On each load port of our wafer sorter, a small gearmotor locks the wafer pod down on its locating pins. Design the piece that the motor turns into the retaining recess in the pod's plastic base.

Heights count from the load plane, on the motor's axis:
- The motor's face lies at −11 mm. Its 6 mm shaft ends at −3.5 mm and has a 2 mm cross hole at −7 mm.
- The recess is engaged between +7 and +11 mm.
- The stage cover's top lies at −1 mm. It has a slot of 16 × 48 mm, and goes on last, over your piece.

Open, the piece stands in line with the slot. It locks by turning 90° at 120°/s. If it jams, the motor gives up to 1.2 N m. It works dry, in cleanroom air at 20 to 24 °C. We build 40 sorters a year with three ports each, so 120 pieces.

The head has to pass a narrow slot and hold after a quarter turn, so the latch is a T. Its bar is 14 × 44 × 4 mm, which leaves 1 mm at each side of the slot and 2 mm at each end.

It rubs dry on a plastic pod in clean air. PEEK does that without scraping the pod as a metal edge would, and the dissipative grade does not hold a charge. At 120 a year a mould would not pay, so it is milled.

The 13 mm stem ends 0.5 mm above the motor's face. It is bored 6 mm wide and 8.5 mm deep for the shaft, with a 2 mm hole across for a pin. The pin passes on the torque and keeps the latch from lifting off. With a pin 12 mm long, 1.2 N m over a 9 mm arm presses 133 N on 2 × 3 mm of each wall. That is 22 MPa, well within what PEEK bears.

The model, in build123d:

```python
"""Pod latch. Its T head turns into the retaining recess of the pod's base.
z = 0 lies 37 mm under the load plane, on the motor's axis."""

from build123d import *

ADD, CUT = Mode.ADD, Mode.SUBTRACT
WAYS = {"+X": (1, 0, 0), "-X": (-1, 0, 0), "+Y": (0, 1, 0), "-Y": (0, -1, 0), "+Z": (0, 0, 1), "-Z": (0, 0, -1)}


def mid(span):
    return (span[0] + span[1]) / 2


def size(span):
    return span[1] - span[0]


def about(middle, length):
    return middle - length / 2, middle + length / 2


def across(axis, level):
    """The sketch plane square to an axis. Its two coordinates are y, z for X; x, z for Y; x, y for Z."""
    return {"X": Plane.YZ.offset(level), "Y": Plane.XZ.offset(-level), "Z": Plane.XY.offset(level)}[axis]


def push(sketch, axis, span, mode=ADD):
    """Extrudes a flat sketch along an axis, over the span."""
    extrude(across(axis, span[0]) * sketch, amount=size(span), dir=WAYS["+" + axis], mode=mode)


def slab(axis, span, us, vs, corner=0, mode=ADD, at=((0, 0),)):
    """A rectangle with round corners, or a pattern of them, extruded along the axis."""
    with BuildSketch(mode=Mode.PRIVATE) as sketch:
        with Locations(*[(mid(us) + u, mid(vs) + v) for u, v in at]):
            RectangleRounded(size(us), size(vs), corner) if corner else Rectangle(size(us), size(vs))
    push(sketch.sketch, axis, span, mode)


def boss(axis, span, diameter, at=((0, 0),), mode=ADD):
    with BuildSketch(mode=Mode.PRIVATE) as sketch:
        with Locations(*at):
            Circle(diameter / 2)
    push(sketch.sketch, axis, span, mode)


def bore(axis, span, diameter, at=((0, 0),)):
    boss(axis, span, diameter, at, CUT)


LATCH_PIN_AT = 30
LATCH_PIN = (2, 12)

with BuildPart() as piece:
    boss("Z", (26.5, 44), 13)
    slab("Z", (44, 48), about(0, 14), about(0, 44), 5)
    bore("Z", (26.5, 35), 6)
    bore("X", about(0, 14), LATCH_PIN[0], [(0, LATCH_PIN_AT)])

result = piece.part
```
